- This part seals a 3 inch butterfly valve: against the disc, round the shaft and against both pipe flanges.
- Datum: pipe axis Z, shaft axis Y, crossing at the origin.
- Rigid ring inside it, to which it must hold: bore 86 mm, outside 98 mm, 36 mm wide; bare land 105.1 mm across, Z −11 to +11; two 14.5 mm shaft holes.
- Iron body: bore 105 mm above Z −11, 101 mm below; faces at Z ±23. A pointed notch in the +Z face, 7 mm wide, 2 mm deep, to radius 57.6 mm at 177° from +X, sets the angle.
- Disc: spherical rim, 79.1 mm across, turning 90° about Y; its 22 mm hub has flat ends at Y ±38.
- Shaft: 13.92 mm.
- Pipe flanges close onto the body's faces.
- Water and glycol, −10 to 100 °C, 10.3 bar from either side.
- Turning torque about 33 N·m; 10,000 a year.

EPDM stands hot water and glycol. It is moulded directly onto the rigid ring; two side cores hold the ring in place and form the shaft holes.

Each seal is an interference:

- Disc: a 77.8 mm bore gives 0.65 mm of squeeze. The band is 24 mm wide, so the rim is still on it when the disc cracks open at about 13°. Beyond it the bore flares to 81.5 mm.
- Hub ends: two flats, 74.4 mm apart, are pressed 0.8 mm at every angle.
- Shaft: 12.8 mm holes grip it over 5 mm of length. Further out the hole is 14.5 mm and the ring stays bare, so it can bear on the shaft.
- Flanges: the width of 49 mm stands 1.5 mm proud of each body face.

The outside is 0.6 mm over each body bore, and a pointed key fits the body's notch.

The model, in CadQuery:

```python
"""Seat."""

import math
import cadquery as cq

face_to_face = 46
body_bore = 105
back_bore = 101
seat_tight, seat_width, seat_mouth, seat_round = 0.6, 49, 81.5, 0.8
seat_bore, seat_band, seat_flats, seat_hole, seat_grip = 77.8, 24, 74.4, 12.8, 5
key_angle, key_base, key_tip, key_width, key_deep, key_round = 177, 51.5, 59, 7, 2, 1
backing_d, backing_land, backing_end_d = body_bore + 0.1, 22, 98
backing_bore, backing_width, backing_hole, backing_draft = 86, 36, 14.5, 1


def make_key():
    return (
        cq.Workplane("XY", origin=(0, 0, face_to_face / 2 - key_deep))
        .polyline([(key_base, -key_width / 2), (key_tip, 0), (key_base, key_width / 2)])
        .close()
        .extrude(key_deep)
        .edges("|Z")
        .edges(">X")
        .fillet(key_round)
        .rotate((0, 0, 0), (0, 0, 1), key_angle)
    )


def make_backing_ring():
    r0, r1, r2 = backing_bore / 2, backing_end_d / 2, backing_d / 2
    z, land = backing_width / 2, backing_land / 2
    slope = math.tan(math.radians(backing_draft))
    lean = z * slope
    root = r1 - land * slope
    return (
        cq.Workplane("XZ")
        .polyline([
            (r0, 0), (r0 + lean, -z), (r1 - lean, -z), (root, -land), (r2, -land),
            (r2, land), (root, land), (r1 - lean, z), (r0 + lean, z),
        ])
        .close()
        .revolve(360, (0, 0, 0), (0, 1, 0))
    )


def seat_core():
    """One stem hole: tight on the stem in the lining, then as wide as the ring's hole, which stays bare."""
    core = cq.Workplane("ZX")
    for d, y in ((seat_hole, seat_flats / 2), (backing_hole, seat_flats / 2 + seat_grip)):
        core = core.union(cq.Workplane("ZX", origin=(0, y, 0)).circle(d / 2).extrude(body_bore - y))
    return core


key, ring, core = make_key(), make_backing_ring(), seat_core()

z = seat_width / 2
waterway = (
    cq.Workplane("XZ")
    .polyline([
        (0, -z - 1), (backing_bore / 2, -z), (seat_mouth / 2, -z), (seat_bore / 2, -seat_band / 2),
        (seat_bore / 2, seat_band / 2), (seat_mouth / 2, z), (backing_bore / 2, z), (0, z + 1),
    ])
    .close()
    .revolve(360, (0, 0, 0), (0, 1, 0))
    .edges(cq.selectors.RadiusNthSelector(1))
    .fillet(seat_round)
)

# flats for the ends of the disc's hub
y0, y1 = seat_flats / 2, seat_mouth / 2 + 2
flat = (
    cq.Workplane("YZ")
    .polyline([(y0, seat_band / 2), (y0, -seat_band / 2), (y1, -z), (y1, z)])
    .close()
    .extrude(seat_bore / 2, both=True)
)
waterway = waterway.cut(flat).cut(flat.mirror("XZ"))

seat = (
    cq.Workplane("XY")
    .cylinder(seat_width, (back_bore + seat_tight) / 2)
    .union(
        cq.Workplane("XY", origin=(0, 0, backing_land / 2))
        .circle((body_bore + seat_tight) / 2)
        .extrude((seat_width - backing_land) / 2)
    )
    .edges("<Z or >Z")
    .fillet(seat_round)
)
for room in (waterway, core, core.rotate((0, 0, 0), (0, 0, 1), 180), ring):
    seat = seat.cut(room)

result = seat.union(key)
```
